Two upright rails form the moving stage of a pallet stacker's mast, and the fork carriage climbs inside them on rollers 83.2 mm in diameter with a 27.5 mm line of contact, each pressing with up to 20 kN. Counted from the rail's lower end, the carriage's rollers start at 45 and 410 mm and climb 1,550 mm, while small side rollers run on the rail's web. On its back the rail carries two rollers of its own, also at 45 and 410, on stubs with spigots 24.9 mm in diameter and 14 long that are welded in; nothing may stand out into the carriage's track. The yearly need is 600.

A rolled channel gives both tracks at once: flanges for the main rollers and a web for the side rollers. I use 120 × 50 with 18 mm walls, which leaves 84 mm between the flanges, 0.8 more than the roller.

The carriage's couple is 20 kN × 0.365 m = 7.3 kN m per rail. On 94 cm³ that is 78 MPa, so bending is mild. The track is the weak point: 20 kN on a 27.5 mm line gives about 800 MPa of contact pressure, high for S355, and wear has to be tested.

The upper roller ends at 410 + 1,550 + 42 = 2,002 mm, so I saw the rail to 2,015.

Two 25 mm holes in the web take the stubs. They lie on the neutral axis and cost hardly any bending strength. The spigots stop 4 mm short of the inner face, which leaves room to weld them there and dress the weld flush.

The part in build123d (millimetres):

```python
"""Inner rail."""

from math import radians, sin, tan
from build123d import *

UP = (0, 0, 1)
CUT = Mode.SUBTRACT
CHANNEL = (120, 50, 18)
MAST_Z = (35, 2050)
ROLLER_Z = (80, 445)


def both_sides(half, across=0):
    """A symmetric outline from its half; across is the coordinate that changes sign."""
    return [*half, *[tuple(-v if k == across else v for k, v in enumerate(p)) for p in reversed(half) if p[across]]]


def outline(points, plane=Plane.XY):
    """A sketch through corners (u, v) or (u, v, radius)."""
    spots, ends = [Vector(p[:2]) for p in points], []
    for k, p in enumerate(spots):
        radius = points[k][2] if len(points[k]) > 2 else 0
        back, on = (spots[k - 1] - p).normalized(), (spots[(k + 1) % len(spots)] - p).normalized()
        half = radians(back.get_angle(on)) / 2
        ends.append((p + back * radius / tan(half), p + (back + on).normalized() * (radius / sin(half) - radius), p + on * radius / tan(half)) if radius else (p,))
    with BuildSketch(plane) as sketch:
        with BuildLine():
            for k, corner in enumerate(ends):
                Line(ends[k - 1][-1], corner[0])
                if len(corner) > 1:
                    ThreePointArc(*corner)
        make_face()
    return sketch.sketch


def pad(sketch, depth, way=UP, mode=Mode.ADD):
    extrude(sketch, depth, dir=way, mode=mode)


def holes(diameter, spots, plane=Plane.XY, depth=None):
    """Holes square to a plane: right through, or depth deep behind it (in front of it, if negative)."""
    with Locations(*[plane.location * Pos(u, v, -(depth or 0) / 2) for u, v in spots]):
        Cylinder(diameter / 2, abs(depth or 5000), mode=CUT)


def make_outer_rail():
    """Rolled channel, its back on y = 0."""
    width, depth, wall = CHANNEL
    with BuildPart() as rail:
        pad(outline(both_sides([(width / 2, 0), (width / 2, depth), (width / 2 - wall, depth), (width / 2 - wall, wall)])), MAST_Z[1] - MAST_Z[0])
    return rail.part


with BuildPart() as rail:
    add(make_outer_rail())
    holes(25, [(0, z - MAST_Z[0]) for z in ROLLER_Z], Plane.XZ)

result = rail.part
```
